A pipetting robot's arm travels sideways on a rail at the back. Design the beam for this rail and its belt drive. Positions are right/up in mm from the middle of the deck's top.

The beam lies behind two uprights, with M5 threads at ±236.5/42 and ±236.5/106, and a sill, with M5 threads at 0/12.5 and ±120/12.5. An M4 earth screw enters at 236.5/89.

In front: a 20 mm rail, eight M5 screws every 60 mm from -210/101. Behind: a NEMA 23 motor at -202/58, shaft forward, pilot 38.1 mm, M4 screws 47.14 mm square; an idler plate whose 14 mm boss slides 8 mm sideways about 188/58, M4 screws 50 mm square about 192/54. A sensor with an M5 x 0.5 thread screws through at -160/85, locked by one nut behind.

The 92 mm carriage takes a 25 N upward push 361 mm in front. The arm's tail limits height to 128 and depth to 17 mm. 300 a year.

The rail needs one flat face across the machine, and the motor and idler need a plate that their axles can pass through. One milled plate does both: aluminium 6061-T6, 498 mm wide, 117.5 mm high and 10 mm thick, anodised.

It starts 0.5 mm above the deck, so it bears on the sill and uprights only. Its top edge is 7 mm above the rail and 10 mm below the arm's tail.

The push on the arm tries to bend the plate backward. If only a strip as wide as the carriage resisted, less the motor's 38 mm hole, the stress would be 25 x 361 / (54 x 10² / 6) = 10 MPa. Strength is ample. How far the plate gives must be measured on a prototype.

The motor's pilot sits in a 38.3 mm hole, which centres it within 0.1 mm. The idler's boss has a slot 14.2 mm wide with 8 mm of travel, so the belt can be tensioned. The threads for rail, motor, idler plate and sensor go right through, which suits screws from either side.

CAD program (build123d, mm):

```python
"""X beam. The origin lies on the bench under the middle of the housing's front; x points right, y back and z up.
The deck's top is at z = 96, so the brief's heights are z - 96."""

import math
from collections import namedtuple
from build123d import *

UP, DOWN, LEFT, RIGHT, FRONT, BACK = (0, 0, 1), (0, 0, -1), (-1, 0, 0), (1, 0, 0), (0, -1, 0), (0, 1, 0)
BOTH = (-1, 1)
CUT = Mode.SUBTRACT
STANDING = (Align.CENTER, Align.CENTER, Align.MIN)
DEPTH = 630
HEIGHT = 450
FLOOR_Z = (43, 46)
LEDGE_Z = 88
DECK_Z = 96
WALL_Y = 418
FRAME_HALF = 249
SHEET = 1.5
PILLAR_X = 236
PILLARS = [(s * PILLAR_X, y) for s in BOTH for y in (83, 245, 407, 605)] + [(x, 56) for x in (-141, 0, 141)]
CHEEK_LUGS = (120, 520)
BEZEL_LUGS = [(s * 150, 20) for s in BOTH]
CHEEK_BOSSES = [(450, 285), (450, 345)]
OPENING_HALF = 224
SILL_Z = 121
UPRIGHT_X = (OPENING_HALF + FRAME_HALF) / 2
X_BEAM_Y, X_BEAM_TOP = (480, 490), 214
SBS = (127.76, 85.48)
NEST = (128.4, 86.2)
NEST_PITCH = 97.5
RAIL_Y0 = 107
RAIL_H = 10
SPINE_HALF = 5
SIDE_RAIL_W = 13
NEST_YS = [RAIL_Y0 + (k + 0.5) * NEST_PITCH for k in range(3)]
TAB_YS = [RAIL_Y0 + k * NEST_PITCH for k in range(4)]
WARE_X, SIDE_RAIL_X = SPINE_HALF + SBS[0] / 2, SPINE_HALF + NEST[0]
WARE_YS = [y - (NEST[1] - SBS[1]) / 2 for y in NEST_YS]  # two clips press the ware against the middle rail and the front tabs
CLIP_PAD = (31, 37)
CLIP_POCKET = 4.25
CLIP_Z = 3.5
CLIP_HOLE = 4
CLIP_RISE = CLIP_POCKET + NEST[0] - SBS[0]
POST, POST_PITCH = (17, 6.5), 11
Guide = namedtuple("Guide", "length width rail_h pitch hole head sink height gap block_w block_l along across thread deep")
X_GUIDE = Guide(444, 20, 17.5, 60, 6, 9.5, 8.5, 30, 4.6, 44, 92.2, 50, 32, 5, 6)
Y_GUIDE = Guide(340, 15, 10, 40, 3.5, 6, 4.5, 16, 4, 32, 58.8, 25, 25, 3, 4)
Z_GUIDE = Guide(118, 9, 6.5, 20, 3.5, 6, 3.5, 10, 2, 20, 39.9, 16, 15, 3, 3)
Motor = namedtuple("Motor", "side length pitch thread deep shaft reach pilot")
X_MOTOR, Y_MOTOR = Motor(56.4, 56, 47.14, 5.1, 5, 6.35, 21, 38.1), Motor(42.3, 34, 31, 3, 4.5, 5, 24, 22)  # NEMA 23, NEMA 17
Z_MOTOR, PUMP_MOTOR = Motor(42.3, 34, 31, 3, 4.5, 8, 100, 22), Motor(28, 32, 23, 2.5, 2.5, 5, 43, 22)  # NEMA 17, NEMA 11
Y_TRAVEL = (-264, 1)
Z_TRAVEL = (-72, 2.5)
BELT_PITCH = 2
X_TEETH = 50
Y_TEETH = 20
X_PULLEYS, X_BELT_Y, X_BELT_Z, X_RAIL_Z = (-202, 188), 468.5, 154, 197
Y_PULLEYS, Y_BELT_X, Y_BELT_Z, Y_RAIL_Z = (76, 520), -5.4, 234, 198
X_PITCH_R, Y_PITCH_R = [teeth * BELT_PITCH / math.tau for teeth in (X_TEETH, Y_TEETH)]
JAW_TOP = 0.2
JAW_SCREW_Z = -5
CAP_SCREW_Y = 7.2
CAP_T = 2
X_TAKE_UP = 8
IDLER_PLATE_AT, IDLER_PITCH = (192, 150), 50
IDLER_PLATE_T, IDLER_BOSS = 5, 14
ARM_X = -100.5
ARM_T = 25
ARM_Z = (177, 254)
WEB = 6
ARM_COVER_X = (-13.5, ARM_T + SHEET)
X_PLATE_Y, X_BLOCK_X = (440, 450), -33
LOOP_Y = 560
SADDLE_H = 13
SADDLE_PITCH = 20
ARM_SADDLE = (212, 210)
TIP_X, TIP_Y = -170, 383
PLATE_X = (47.5, 53.5)
PLATE_Z = (178, 330)
BRACKET_T = 6
HEAD_X = (-30, 116)
HEAD_Y = (-38, 29)
HEAD_SCREW_Z = 287
SLIDE_X, SLIDE_HALF, SLIDE_WALL, SHELF_Z, INSULATOR_Z, Z_BLOCK_Z, Z_RAIL_Z = (-25, 37.5), 15, 5.5, (313, 321), (244, 266), 293, 258
Z_SCREW_X = 25
PUMP_X = -11
FLANGE_T = 6
GLAND_T = 2.2
HEEL_TOP = 276
FLANGE_Z = INSULATOR_Z[1] + FLANGE_T
BRIDGE_X, BRIDGE_Y, BRIDGE_Z = 96, (-24, -9), 293
LEVEL_AT = (3, 283)
LEVEL_HOLES = [(-23, -34), (17, -34), (4, 34)]
SPACER = 8
HOOD_BAR_Z = 438
PIVOT = Vector(0, 422, 443)
OPEN_ANGLE = 90
HINGE_X = 201
LEAF_T = 3
LEAF_Y = (374, 406)
LEAF_Z = HOOD_BAR_Z - LEAF_T
BRACKET_X = 155.5
UV_Y = 250
UV_HALF = 144.2
HOOD = Pos(PIVOT) * Rot(X=-OPEN_ANGLE) * Pos(-PIVOT)
STRUT_X = 247
STRUT_FOOT = Vector(0, 408, 380)
STRUT_L = 365
STRUT_SLOPE = 43
STUD_RISE = 7
STRUT_WAY = Vector(0, -1, 0).rotate(Axis.X, -STRUT_SLOPE)
STRUT_HEAD = STRUT_FOOT + STRUT_WAY * STRUT_L
DISC_AT = (HOOD.inverse() * Pos(STRUT_HEAD)).position
DISC_HOLES = [Vector(24, 0).rotate(Axis.Z, a) for a in (90, 210, 330)]
MAIN_AT = (-110, 340)
STANDOFF = 10
MAIN_HOLES = [(x, s * 50) for x in (-80, 0, 80) for s in BOTH]
SUPPLY_AT = (110, 170)
FAN_AT = (90, 375)
BALLAST_AT = (-60, 200)
RING_T, TOOTHED_T = 0.8, {3: 0.4, 4: 0.5}  # ring terminals, and the serrated washers that bite through paint and anodising
FAN_HOLES = [(s * 29, s * 29) for s in BOTH]
DUCT = 110
LOOP_CLIP = (4.2, 1)
CLIP_REACH = 9
LOOP_CLIPS = [Pos(x, LOOP_Y - CLIP_REACH, z) for x, z in ((WEB / 2, ARM_Z[1]), (20, DECK_Z))]


def grid(a, b, du, dv):
    """The corners of a hole pattern du x dv about (a, b)."""
    return [(a + s * du / 2, b + t * dv / 2) for s in BOTH for t in BOTH]


def rail_holes(guide, middle):
    count = int((guide.length - 10) // guide.pitch) + 1
    return [middle + (k - (count - 1) / 2) * guide.pitch for k in range(count)]


Y_STOP = TIP_Y + Y_TRAVEL[0] - Y_GUIDE.block_l / 2
Y_RAIL_Y = Y_STOP + Y_GUIDE.length / 2
X_RUN_Z, Y_RUN_Z = X_BELT_Z + X_PITCH_R, Y_BELT_Z + Y_PITCH_R
Y_RUN_X = ARM_X + Y_BELT_X - TIP_X
PLATE_MID, SLIDE_FACE = sum(PLATE_X) / 2, SLIDE_X[1] - SLIDE_WALL
X_SENSOR = (-160, X_BEAM_Y[0] - 4.1, 181)
REAR_CLIPS = [Pos(s * WARE_X + sum(CLIP_PAD) / 2, y + SBS[1] / 2 + CLIP_RISE, DECK_Z + CLIP_Z) * Rot(Z=180) for s in BOTH for y in WARE_YS]
POSTS = [place * Pos(CLIP_HOLE, -POST[1] / 2, -CLIP_Z) for place in REAR_CLIPS]
CAP, BUTTON, SUNK = "ISO4762", "ISO7380", "ISO10642"
PITCH = {2.5: 0.45, 3: 0.5, 4: 0.7, 5: 0.8}
CLEARANCE = {2.5: 2.9, 3: 3.4, 4: 4.5, 5: 5.5}
CAP_HEAD = {2.5: 4.5, 3: 5.5, 4: 7, 5: 8.5}
Screws = namedtuple("Screws", "kind d length way seats")
SCREWS = {
    "Deck screw": Screws(SUNK, 3, 16, UP, [(x, y, DECK_Z) for x, y in PILLARS]),
    "Floor screw": Screws(BUTTON, 3, 10, DOWN, [(x, y, FLOOR_Z[0]) for x, y in PILLARS]),
    "Shell screw": Screws(BUTTON, 4, 10, DOWN, [(x, y, FLOOR_Z[0]) for x, y in BEZEL_LUGS + [(s * PILLAR_X, y) for s in BOTH for y in CHEEK_LUGS]]),
    "Sill screw": Screws(CAP, 5, 25, UP, [(x, y, SILL_Z - 7.5) for x, y in ((-150, 468), (0, 434), (150, 468))]),
    "Upright screw": Screws(CAP, 5, 25, DOWN, [(x, y, DECK_Z + 10) for x, y in grid(0, 446, 2 * UPRIGHT_X, 32)]),
    "Beam screw": Screws(CAP, 5, 20, BACK, [(x, X_BEAM_Y[1], z) for x, z in grid(0, 170, 2 * UPRIGHT_X, 64) + [(x, 108.5) for x in (-120, 0, 120)]]),
    "Hinge bar screw": Screws(CAP, 5, 25, RIGHT, [(FRAME_HALF - 5, y, 427) for y in (429, 446)]),
    "Lug screw": Screws(CAP, 5, 16, LEFT, [(OPENING_HALF, y, STRUT_FOOT.Z) for y in (436, 462)]),
    "Cheek screw": Screws(CAP, 5, 25, LEFT, [(OPENING_HALF + 10, y, z) for y, z in CHEEK_BOSSES]),
    "Wall screw": Screws(BUTTON, 3, 8, FRONT, [(x, WALL_Y - TOOTHED_T[3], z) for x, z in grid(0, 362.5, 2 * UPRIGHT_X + 2, 91)]),
    "Top screw": Screws(BUTTON, 3, 8, UP, [(x, y, HEIGHT + TOOTHED_T[3]) for x, y in grid(0, 507, 330, 150)]),
    "Back screw": Screws(BUTTON, 3, 10, BACK, [(x, DEPTH, LEDGE_Z + 4) for x in (-200, 0, 200)]),
    "Rail screw": Screws(SUNK, 3, 16, UP, [(s * (SIDE_RAIL_X + SIDE_RAIL_W / 2), y, DECK_Z + RAIL_H) for s in (-1, 0, 1) for y in TAB_YS]),
    "Post screw": Screws(CAP, 3, 14, DOWN, [(post.position.X + s * POST_PITCH / 2, post.position.Y, LEDGE_Z) for post in POSTS for s in BOTH]),
    "Deck clip screw": Screws(BUTTON, 3, 8, UP, [LOOP_CLIPS[1].position + (0, 0, 2 * LOOP_CLIP[1])]),
    "Deck earth screw": Screws(CAP, 4, 8, UP, [(200, 560, DECK_Z + TOOTHED_T[4] + RING_T)]),
    "Frame earth screw": Screws(CAP, 4, 20, BACK, [(UPRIGHT_X, X_BEAM_Y[1] + TOOTHED_T[4] + RING_T, 185)]),
    "X rail screw": Screws(CAP, 5, 16, FRONT, [(x, X_BEAM_Y[0] - X_GUIDE.rail_h + X_GUIDE.sink, X_RAIL_Z) for x in rail_holes(X_GUIDE, 0)]),
    "X motor screw": Screws(CAP, 4, 12, BACK, [(x, X_BEAM_Y[1] + X_MOTOR.deep, z) for x, z in grid(X_PULLEYS[0], X_BELT_Z, X_MOTOR.pitch, X_MOTOR.pitch)]),
    "Idler plate screw": Screws(CAP, 4, 12, BACK, [(x, X_BEAM_Y[1] + IDLER_PLATE_T, z) for x, z in grid(*IDLER_PLATE_AT, IDLER_PITCH, IDLER_PITCH)]),
    "Supply screw": Screws(BUTTON, 3, 6, BACK, [(x, DEPTH, z) for x, z in grid(*SUPPLY_AT, 77, 105)]),
    "Ballast screw": Screws(BUTTON, 3, 6, BACK, [(BALLAST_AT[0] + s * 40, DEPTH, BALLAST_AT[1]) for s in BOTH]),
    "Fan screw": Screws(CAP, 4, 40, BACK, [(FAN_AT[0] + x, DEPTH, FAN_AT[1] + z) for x, z in FAN_HOLES]),
    "Duct screw": Screws(BUTTON, 4, 8, BACK, [(x, DEPTH, z) for x, z in grid(*FAN_AT, DUCT + 16, 88)]),
    "Guard screw": Screws(BUTTON, 4, 8, BACK, [(x, DEPTH, z) for x, z in ((112, 299), (220, 228), (220, 364))]),
    "Board screw": Screws(BUTTON, 3, 6, FRONT, [(MAIN_AT[0] + x, DEPTH - STANDOFF - 1.6, MAIN_AT[1] + z) for x, z in MAIN_HOLES]),
    # on the arm
    "X block screw": Screws(CAP, 5, 10, FRONT, [(x, X_PLATE_Y[1] - 5, z) for x, z in grid(X_BLOCK_X, X_RAIL_Z, X_GUIDE.along, X_GUIDE.across)]),
    "Arm screw": Screws(CAP, 5, 16, BACK, [(ARM_T / 2, X_PLATE_Y[1] - 5.5, z) for z in (185, 212)]),
    "X jaw screw": Screws(CAP, 3, 16, FRONT, [(X_BLOCK_X + s * 7.5, X_PLATE_Y[0], X_RUN_Z + JAW_SCREW_Z) for s in BOTH]),
    "X clamp screw": Screws(BUTTON, 3, 8, UP, [(X_BLOCK_X + s * 3.2, X_BELT_Y - CAP_SCREW_Y, X_RUN_Z + JAW_TOP + CAP_T) for s in BOTH]),
    "Y rail screw": Screws(CAP, 3, 12, LEFT, [(Y_GUIDE.sink - Y_GUIDE.rail_h, y, Y_RAIL_Z) for y in rail_holes(Y_GUIDE, Y_RAIL_Y)]),
    "Y motor screw": Screws(CAP, 3, 10, LEFT, [(0, y, z) for y, z in grid(Y_PULLEYS[1], Y_BELT_Z, Y_MOTOR.pitch, Y_MOTOR.pitch)]),
    "Y stop screw": Screws(CAP, 5, 10, LEFT, [(0, TIP_Y + Y_TRAVEL[1] + (Y_GUIDE.block_l + CAP_HEAD[5]) / 2, 185)]),
    "End cap screw": Screws(CAP, 3, 12, LEFT, [(-6, 76, Y_RAIL_Z + s * 10) for s in BOTH]),
    "Arm cover screw": Screws(BUTTON, 4, 8, RIGHT, [(ARM_COVER_X[1], y, 197) for y in (88, 148, 390)]),
    "Arm saddle screw": Screws(CAP, 3, 20, RIGHT, [(ARM_COVER_X[1] + SADDLE_H, ARM_SADDLE[0], ARM_SADDLE[1] + s * SADDLE_PITCH / 2) for s in BOTH]),
    "Cable clip screw": Screws(BUTTON, 3, 8, UP, [LOOP_CLIPS[0].position + (0, 0, 2 * LOOP_CLIP[1])]),
    # on the head
    "Y block screw": Screws(CAP, 3, 6, LEFT, [(PLATE_X[0] + 3.2, y, z) for y, z in grid(0, Y_RAIL_Z, Y_GUIDE.along, Y_GUIDE.across)]),
    "Y jaw screw": Screws(CAP, 3, 8, LEFT, [(PLATE_X[0] + 3.2, s * 7.5, Y_RUN_Z + JAW_SCREW_Z) for s in BOTH]),
    "Y clamp screw": Screws(BUTTON, 3, 8, UP, [(Y_RUN_X - CAP_SCREW_Y, s * 3.2, Y_RUN_Z + JAW_TOP + CAP_T) for s in BOTH]),
    "Z rail screw": Screws(CAP, 3, 8, LEFT, [(PLATE_X[0] - Z_GUIDE.rail_h + Z_GUIDE.sink, 0, z) for z in rail_holes(Z_GUIDE, Z_RAIL_Z)]),
    "Z stop screw": Screws(CAP, 3, 5, LEFT, [(PLATE_X[0], 8, Z_BLOCK_Z + Z_TRAVEL[0] - (Z_GUIDE.block_l + CAP_HEAD[3]) / 2)]),
    "Z block screw": Screws(CAP, 3, 8, LEFT, [(SLIDE_FACE, y, z) for y, z in grid(0, Z_BLOCK_Z, Z_GUIDE.across, Z_GUIDE.along)]),
    "Bracket screw": Screws(CAP, 3, 12, UP, [(PLATE_MID, s * 12, PLATE_Z[1] + BRACKET_T) for s in BOTH]),
    "Z motor screw": Screws(CAP, 3, 10, DOWN, [(x, y, PLATE_Z[1]) for x, y in grid(Z_SCREW_X, 0, Z_MOTOR.pitch, Z_MOTOR.pitch)]),
    "Z nut screw": Screws(CAP, 3, 10, UP, [(Z_SCREW_X, s * 8, SHELF_Z[1] + 3.5) for s in BOTH]),
    "Pump motor screw": Screws(CAP, 2.5, 10, DOWN, [(x, y, SHELF_Z[0]) for x, y in grid(PUMP_X, 0, PUMP_MOTOR.pitch, PUMP_MOTOR.pitch)]),
    "Insulator screw": Screws(CAP, 3, 16, RIGHT, [(SLIDE_X[1], s * 10, (INSULATOR_Z[0] + HEEL_TOP) / 2) for s in BOTH]),
    "Gland screw": Screws(CAP, 3, 16, UP, [(0, s * 7, FLANGE_Z + GLAND_T + RING_T) for s in BOTH]),
    "Level board screw": Screws(CAP, 3, 16, FRONT, [(LEVEL_AT[0] + x, -SLIDE_HALF - SPACER - 1.6, LEVEL_AT[1] + z) for x, z in LEVEL_HOLES]),
    "Bridge screw": Screws(CAP, 3, 12, LEFT, [(PLATE_X[0], -14, BRIDGE_Z + s * 8) for s in BOTH]),
    "Head saddle screw": Screws(CAP, 3, 20, RIGHT, [(BRIDGE_X + SADDLE_H, sum(BRIDGE_Y) / 2, BRIDGE_Z + s * SADDLE_PITCH / 2) for s in BOTH]),
    "Head front screw": Screws(BUTTON, 3, 8, FRONT, [(PLATE_MID, HEAD_Y[0], HEAD_SCREW_Z)]),
    "Head side screw": Screws(BUTTON, 3, 8, LEFT, [(HEAD_X[0], 22, PLATE_Z[1] + BRACKET_T / 2)]),
    # on the hood
    "Hinge screw": Screws(CAP, 4, 10, DOWN, [(x, y, LEAF_Z - 0.8) for s in BOTH for x, y in grid(s * HINGE_X, sum(LEAF_Y) / 2, 22, 19)]),
    "Lamp bracket screw": Screws(CAP, 4, 10, DOWN, [(x, y, LEAF_Z - 0.8) for s in BOTH for x, y in grid(s * BRACKET_X, sum(LEAF_Y) / 2, 36, 19)]),
    "Tray screw": Screws(BUTTON, 3, 6, DOWN, [(x, y, LEAF_Z - SHEET) for x, y in grid(0, UV_Y, 346, 24)]),
    "Lampholder screw": Screws(BUTTON, 3, 10, UP, [(s * (UV_HALF + 5), UV_Y, HOOD_BAR_Z) for s in BOTH]),
    "Disc screw": Screws(BUTTON, 4, 12, LEFT, [(STRUT_X + STUD_RISE, DISC_AT.Y + p.X, DISC_AT.Z + p.Y) for p in DISC_HOLES]),
}
MIRRORED = ("Hinge bar screw", "Lug screw", "Cheek screw", "Disc screw")  # listed for the right side, fitted on both


def facing(at, way, x=None):
    """A place whose z axis points along way."""
    return Location(Plane(at, x_dir=x, z_dir=way))


def seats(name):
    row = SCREWS[name]
    return [facing((s * x, y, z), (s * row.way[0], *row.way[1:])) for s in (BOTH if name in MIRRORED else [1]) for x, y, z in row.seats]


def elevation(y):
    """The sketch plane (x, z) at y; it extrudes toward the front."""
    return Plane.XZ.offset(-y)


def around(half, middle=0):
    return middle - half, middle + half


def patch(u, v, radius=0, mode=Mode.ADD):
    size = abs(u[1] - u[0]), abs(v[1] - v[0])
    with Locations((sum(u) / 2, sum(v) / 2)):
        RectangleRounded(*size, radius, mode=mode) if radius else Rectangle(*size, mode=mode)


def rod(d, z0, z1, mode=Mode.ADD):
    with Locations((0, 0, z0)):
        Cylinder(d / 2, z1 - z0, align=STANDING, mode=mode)


def thread_hole(d, depth):
    rod(d, -depth, 0, CUT)
    rod(d - PITCH[d], -depth - 2 * PITCH[d], 0, CUT)


def tapped(*names, through=False):
    for name in names:
        row = SCREWS[name]
        with Locations(*seats(name)):
            thread_hole(row.d, row.length + (8 if through else 2 * PITCH[row.d]))


def clearance(*names, counterbore=False):
    for name in names:
        row = SCREWS[name]
        with Locations(*seats(name)):
            rod(CLEARANCE[row.d], -row.length, 0, CUT)
            if counterbore:
                rod(CAP_HEAD[row.d] + 1, 0, 12, CUT)
            if row.kind == SUNK:
                CounterSinkHole(CLEARANCE[row.d] / 2, 1.15 * row.d, row.d, 90)


with BuildPart() as beam:
    with BuildSketch(elevation(X_BEAM_Y[1])):
        patch(around(FRAME_HALF), (DECK_Z + 0.5, X_BEAM_TOP))
        with Locations((X_PULLEYS[0], X_BELT_Z)):
            Circle(X_MOTOR.pilot / 2 + 0.1, mode=CUT)
        with Locations((X_PULLEYS[1], X_BELT_Z)):
            SlotCenterToCenter(X_TAKE_UP, IDLER_BOSS + 0.2, mode=CUT)
        with Locations(X_SENSOR[::2]):
            Circle(2.5, mode=CUT)
    extrude(amount=X_BEAM_Y[1] - X_BEAM_Y[0])
    clearance("Beam screw", "Frame earth screw")
    tapped("X rail screw", "X motor screw", "Idler plate screw", through=True)

result = beam.part
```
